The six thin wires of a prosthetic thumb's motor run in a braided sleeve through a slot in the aluminium block that the thumb swivels on. The block turns by 97 degrees and the thumb flexes by 55, many times a day, and the braid must not chafe.

Datum: the swivel axis and the slot's floor. The slot runs from front to back across the axis, 7 mm wide and 10.3 mm high. From 2.6 mm in front of the axis to the back it is widened to 8.8 mm, with corners of 2.1 mm radius. 3.2 mm behind the axis the block's sides end; floor and roof go on to 5.3 mm. On the axis, two 3 mm holes with pressed steel pins open toward the slot through floor and roof. Line this stretch. 200 a year.

What would cut the braid here are the edges of the two pin holes and the milled rear edges of the block's sides. A short liner covers both. The rear edges of floor and roof stay bare, 1.7 mm beyond the liner, but they lie 0.9 mm outside its opening, and the braid leaves near mid-height and swings sideways.

It is a rectangular tube, 8.6 × 10.1 mm outside, which leaves 0.1 mm all round for adhesive. It is pushed in from the back until it meets the shoulder, 2.6 mm in front of the axis. It is 6.2 mm long, so it spans both holes and ends 0.4 mm beyond the block's sides.

The wall is 0.8 mm. That makes the inside 7 mm wide, the same as the slot in front, so the wires meet no step at the sides. The inner edges at both ends are rounded by 0.4 mm, because the braid bends over them with every turn.

Printed in PA12 and tumbled smooth, it needs no tool for 200 pieces a year, and nylon is kinder to a braid than a milled edge.

The part in build123d (millimetres):

```python
"""Wire guide. The origin lies on the swivel axis, 31.5 mm below the slot's floor; z runs from floor to roof, y to the back."""

import math
from build123d import *

X, Y, Z = Vector(1, 0, 0), Vector(0, 1, 0), Vector(0, 0, 1)
ADD = Mode.ADD
CUT = Mode.SUBTRACT
BLOCK_SLOT = (3.5, 31.5, 41.8)


def outline(corners):
    """A polygon; a corner's third number is its radius."""
    points = [c[:2] for c in corners]
    turn = sum(a[0] * b[1] - a[1] * b[0] for a, b in zip(points, points[1:] + points[:1]))
    with BuildSketch(mode=Mode.PRIVATE) as sketch:
        Polygon(*(points if turn > 0 else points[::-1]), align=None)
        for u, v, radius in (c for c in corners if len(c) > 2):
            fillet(sketch.vertices().sort_by_distance((u, v, 0))[0], radius)
    return sketch.sketch


def oblong(u0, u1, v0, v1, radius):
    return outline([(u0, v0, radius), (u1, v0, radius), (u1, v1, radius), (u0, v1, radius)])


def prism(sketch, axis, start, end, mode=ADD):
    """Extrudes along "x" a sketch in (y, z), along "y" one in (x, z), along "z" one in (x, y)."""
    plane, way = {"x": (Plane.YZ.offset(start), X), "y": (Plane.XZ.offset(-start), Y), "z": (Plane.XY.offset(start), Z)}[axis]
    return extrude(plane.location * sketch, amount=abs(end - start), dir=way * math.copysign(1, end - start), mode=mode)


GUIDE_SEAT = (4.4, -2.6, 3.6)  # half width, shoulder, end of the wire guide

(half, start, end), (_, floor, roof) = GUIDE_SEAT, BLOCK_SLOT
with BuildPart() as guide:
    for inset, mode in ((0.1, ADD), (0.9, CUT)):
        prism(oblong(inset - half, half - inset, floor + inset, roof - inset, 2.1 - inset), "y", start, end, mode)
    fillet([e for f in guide.faces().filter_by(Axis.Y) for e in f.inner_wires()[0].edges()], 0.4)

result = guide.part
```
